This part closes the front of a servo motor, carries its main bearing and bolts the motor to a machine. Measured from the machine's face: a 114.3 +0/-0.025 mm spigot stands 3.2 mm forward, and four M12 bolts sit on a 200 mm circle at 45° to the sides of a 180 mm square. Behind the face, a 62 x 7 mm oil seal starts at 2 mm and an 85 x 19 mm ball bearing at 14 mm, with a 1.75 mm thick circlip on the shaft just in front of it; a plate with its front at 31.4 mm and a 1.6 mm deep recess for the bearing's outer ring, pulled by four M5 screws on a 94 mm circle with bonded seals under their heads, clamps the bearing. The motor housing starts at 18 mm, with a 165 H6 bore 6.5 mm deep and M8 threads at (-78.5, 47) mm from the axis, seen from the machine, repeated every 90°. The bearing brings 2,800 N radially and 690 N axially, and motor torque peaks at 45 N m. The joint must keep out coolant. 10,000 are needed a year.

The flange must hold bearing, housing and spigot on one axis and stay tight. I choose A356, gravity die cast: pressure casting tends to leave pores in sections this thick, just where seal and bearing seats are cut.

The bearing seat and the 164.99 mm register are turned in one chucking, so they run true to each other. The register's groove squeezes a 1.5 mm O-ring to 1.15 mm. The bearing hub ends 0.3 mm short of the clamp plate, so the plate presses on the bearing and not on the hub.

The back is hollowed between hub and register to save metal, and eight 6 mm ribs carry the bearing load across. The M8 heads sit in 11.5 mm deep counterbores, clear of the machine's face, with 6.5 mm of metal under them. The rim and screw mouths are broken 0.4 mm for handling.

The model, in CadQuery:

```python
"""Front flange."""

import math
import cadquery as cq

FLANGE_STOCK = 1
LEAD_IN, EDGE_BREAK = 0.5, 0.4
CLEARANCE = {3: 3.4, 4: 4.5, 5: 5.5, 8: 9}
GLAND_WIDTH = 2
GLAND_DEPTH = 1.15
FLANGE, FLANGE_THICK, FLANGE_CORNER, FLANGE_DRAFT = 180, 18, 26, 1.2
MOUNT_CIRCLE, MOUNT_HOLE = 200, 13.5               # for M12 bolts
SPIGOT, SPIGOT_HIGH, SPIGOT_INSIDE = 114.29, 3.2, 108
RELIEF, RELIEF_DEEP = 152, 0.5
RIB_FACE, RECESS = 2.5, 76
SPIGOT_GROOVE, SPIGOT_GROOVE_DEEP = 1.4, 1.2       # between the spigot and the ribbed face
POCKET_IN, POCKET_OUT, POCKET_FLOOR, POCKET_RIB = 40.5, 50.5, -9, 6
TIE_AT = (-78.5, 47)                               # four M8 screws in a pinwheel
TIE_SINK, TIE_SINK_DEEP = 16.5, 11.5
RETAINER_CIRCLE, RETAINER_SINK, RETAINER_HEAD_AT = 94, 9.6, -3.5
REGISTER, REGISTER_LONG, REGISTER_INSIDE = 165, 6, 156     # into the front of the motor housing
FRAME_PLAY = 0.01
GLAND_AT = 1.8                                     # from a register's shoulder
SEAL, SEAL_WIDE, SEAL_FACE = 62, 7, -2             # lip seal 45 x 62 x 7
SEAL_STOP, CLIP_ROOM, CLIP_ROOM_AT = 57.5, 77, -11.5
FRONT_BEARING = (45, 85, 19, 57.6, 73, 11.9)       # 6209: bore, outside, width, inner ring, outer ring's bore, ball
FRONT_BEARING_AT = -14
RETAINER_RECESS = (85.1, 1.6)
RETAINER_AT = FRONT_BEARING_AT - FRONT_BEARING[2] + RETAINER_RECESS[1]
HUB_END = RETAINER_AT + 0.3                        # short of the retainer, so that this clamps the outer ring


def polar(radius, degrees):
    return radius * math.cos(math.radians(degrees)), radius * math.sin(math.radians(degrees))


def turned_by(point, degrees):
    c, s = polar(1, degrees)
    return point[0] * c - point[1] * s, point[0] * s + point[1] * c


def on_circle(diameter, count, start=0):
    return [polar(diameter / 2, start + 360 * k / count) for k in range(count)]


TIES = [turned_by(TIE_AT, 90 * k) for k in range(4)]
MOUNTS = on_circle(MOUNT_CIRCLE, 4, 45)
RETAINER_SCREWS = on_circle(RETAINER_CIRCLE, 4, 45)


def half_section(points):
    """A closed outline of (radius, z) or (radius, z, fillet) points, to be revolved about z."""
    section = cq.Sketch().polygon([point[:2] for point in [*points, points[0]]])
    for r, z, radius in [point for point in points if len(point) == 3]:
        section = section.vertices(cq.selectors.NearestToPointSelector((r, z, 0))).fillet(radius).reset()
    return cq.Workplane("XZ").placeSketch(section)


def register_path(diameter, shoulder, way, play=FRAME_PLAY):
    """A register with its O-ring groove, from the shoulder to the chamfered end; way is +1 or -1 along z."""
    r, floor = (diameter - play) / 2, diameter / 2 - GLAND_DEPTH
    steps = [(r, 0), (r, GLAND_AT), (floor, GLAND_AT), (floor, GLAND_AT + GLAND_WIDTH), (r, GLAND_AT + GLAND_WIDTH),
             (r, REGISTER_LONG - 1), (r - LEAD_IN, REGISTER_LONG)]
    return [(x, shoulder + way * z) for x, z in steps]


FLANGE_SEAT = [(FRONT_BEARING[1] / 2 + LEAD_IN, HUB_END), (FRONT_BEARING[1] / 2, HUB_END + LEAD_IN),
               (FRONT_BEARING[1] / 2, FRONT_BEARING_AT), (CLIP_ROOM / 2 - 1, FRONT_BEARING_AT)]
FLANGE_SEAL_SEAT = [(SEAL / 2 + LEAD_IN, 0), (SEAL / 2, -1), (SEAL / 2, SEAL_FACE - SEAL_WIDE), (SEAL_STOP / 2 - 1, SEAL_FACE - SEAL_WIDE)]
FLANGE_SPIGOT = [(SPIGOT / 2, 0), (SPIGOT / 2, SPIGOT_HIGH - LEAD_IN), (SPIGOT / 2 - LEAD_IN, SPIGOT_HIGH), (SPIGOT_INSIDE / 2 - 1, SPIGOT_HIGH)]


def pocket_outline(inset):
    """The pocket between the rib on +x and the screw boss at 45 degrees, drawn in by inset all round."""
    rib, boss = POCKET_RIB / 2 + inset, (RETAINER_SINK + 4.4) / 2 + inset
    skew, far = boss * math.sqrt(2), 80
    return (
        cq.Sketch()
        .polygon([(rib + skew, rib), (far, rib), (far, far - skew), (rib + skew, rib)])
        .circle(POCKET_OUT - inset, mode="i")
        .circle(POCKET_IN + inset, mode="s")
        .vertices()
        .fillet(2.5 - inset)
        .reset()
    )


def flange_casting():
    stock, web, step = FLANGE_STOCK, -10, -16      # web and step of the hollow back
    back, hub_end, seal_floor = -FLANGE_THICK - stock, HUB_END - stock, SEAL_FACE - SEAL_WIDE + stock
    ring_end, seat = back - REGISTER_LONG, FRONT_BEARING[1] / 2
    groove_floor = RIB_FACE - SPIGOT_GROOVE_DEEP
    outline = cq.Sketch().rect(FLANGE, FLANGE).vertices().fillet(FLANGE_CORNER).reset()
    casting = cq.Workplane("XY", origin=(0, 0, back)).placeSketch(outline).extrude(stock - back, taper=FLANGE_DRAFT)
    # relief round the spigot, the spigot and the ribbed face inside it
    casting = casting.cut(half_section([(0, -RELIEF_DEEP), (RELIEF / 2, -RELIEF_DEEP), (RELIEF / 2 + 0.2, 2), (0, 2)]).revolve())
    casting = casting.union(half_section([
        (0, -1), (SPIGOT / 2 + 1.4, -1), (SPIGOT / 2 + 1.1, SPIGOT_HIGH + stock), (SPIGOT_INSIDE / 2 + 0.2, SPIGOT_HIGH + stock),
        (SPIGOT_INSIDE / 2, groove_floor), (SPIGOT_INSIDE / 2 - SPIGOT_GROOVE + 0.3, groove_floor),
        (SPIGOT_INSIDE / 2 - SPIGOT_GROOVE, RIB_FACE), (0, RIB_FACE)]).revolve())
    # register and bearing hub, with the ribbed hollow between them
    casting = casting.union(half_section([
        (REGISTER_INSIDE / 2 - 1, back), (REGISTER / 2 + 1.4, back), (REGISTER / 2 + 1.1, ring_end), (REGISTER_INSIDE / 2 - 1, ring_end)]).revolve())
    casting = casting.union(half_section([(0, back), (56, back), (56, hub_end), (0, hub_end)]).revolve())
    casting = casting.cut(half_section([
        (REGISTER_INSIDE / 2 + 0.45, hub_end), (REGISTER_INSIDE / 2 - 0.7, web, 3), (61, web, 4), (53.5, step, 4), (52.5, hub_end)]).revolve())
    rib_high = web - ring_end - 2.5
    draft = rib_high * math.tan(math.radians(3))
    rib = (
        cq.Workplane("XY", origin=(64.5, 0, web))
        .rect(31, 6)
        .workplane(offset=-rib_high)
        .rect(31 - 2 * draft, 6 - 2 * draft)
        .loft(ruled=True)
    )
    for k in range(8):
        casting = casting.union(rib.rotate((0, 0, 0), (0, 0, 1), 45 * k))
    # recess, seal seat and bearing seat
    casting = casting.cut(half_section([
        (0, RIB_FACE), (RECESS / 2, RIB_FACE), (RECESS / 2 - 0.3, 0), (SEAL / 2 - 1.1, 0), (SEAL / 2 - 1.6, seal_floor), (SEAL_STOP / 2 + 0.2, seal_floor),
        (SEAL_STOP / 2, CLIP_ROOM_AT), (CLIP_ROOM / 2 - 1, CLIP_ROOM_AT), (CLIP_ROOM / 2, FRONT_BEARING_AT - stock),
        (seat - 1.8, FRONT_BEARING_AT - stock), (seat - 1.1, hub_end), (0, hub_end)]).revolve())
    # eight pockets between four ribs and four screw bosses
    deep = RIB_FACE - POCKET_FLOOR
    floor = pocket_outline(deep * math.tan(math.radians(4))).moved(cq.Location((0, 0, -deep)))
    pocket = (
        cq.Workplane("XY", origin=(0, 0, RIB_FACE))
        .placeSketch(pocket_outline(0), floor)
        .loft(ruled=True)
        .faces("<Z")
        .edges()
        .fillet(1.5)
    )
    pockets = pocket.union(pocket.mirror("XZ"))
    for k in range(4):
        casting = casting.cut(pockets.rotate((0, 0, 0), (0, 0, 1), 90 * k))
    return casting


flange = flange_casting()
flange = flange.cut(half_section([(FLANGE, 0), *FLANGE_SPIGOT, (FLANGE_SPIGOT[-1][0], 5), (FLANGE, 5)]).revolve())
flange = flange.cut(half_section([(0, 0), *FLANGE_SEAL_SEAT, (0, FLANGE_SEAL_SEAT[-1][1])]).revolve())
ring_end = -FLANGE_THICK - REGISTER_LONG
flange = flange.cut(half_section([
    (FLANGE, -FLANGE_THICK), *register_path(REGISTER, -FLANGE_THICK, -1), (60, ring_end), (60, HUB_END), *FLANGE_SEAT,
    (0, FRONT_BEARING_AT), (0, -40), (FLANGE, -40)]).revolve())
for places, diameter in ((MOUNTS, MOUNT_HOLE), (TIES, CLEARANCE[8]), (RETAINER_SCREWS, CLEARANCE[5])):
    flange = flange.cut(cq.Workplane("XY").pushPoints(places).circle(diameter / 2).extrude(40, both=True))
for places, diameter, floor in ((TIES, TIE_SINK, -TIE_SINK_DEEP), (RETAINER_SCREWS, RETAINER_SINK, RETAINER_HEAD_AT)):
    flange = flange.cut(cq.Workplane("XY", origin=(0, 0, floor)).pushPoints(places).circle(diameter / 2).extrude(FLANGE_THICK))

# the rim and the mouths that a hand meets are broken
levels = flange.faces("|Z").vals()
front, back, ribbed = [max((face for face in levels if abs(face.Center().z - z) < 0.1), key=lambda face: face.Area())
                       for z in (0, -FLANGE_THICK, RIB_FACE)]
circles = [edge for face in (front, back, ribbed) for wire in face.innerWires() for edge in wire.Edges() if edge.geomType() == "CIRCLE"]
mouths = [edge for edge in circles if round(2 * edge.radius(), 1) in (MOUNT_HOLE, TIE_SINK, RETAINER_SINK)]
flange = flange.newObject([*front.outerWire().Edges(), *back.outerWire().Edges(), *mouths]).chamfer(EDGE_BREAK)

result = flange
```
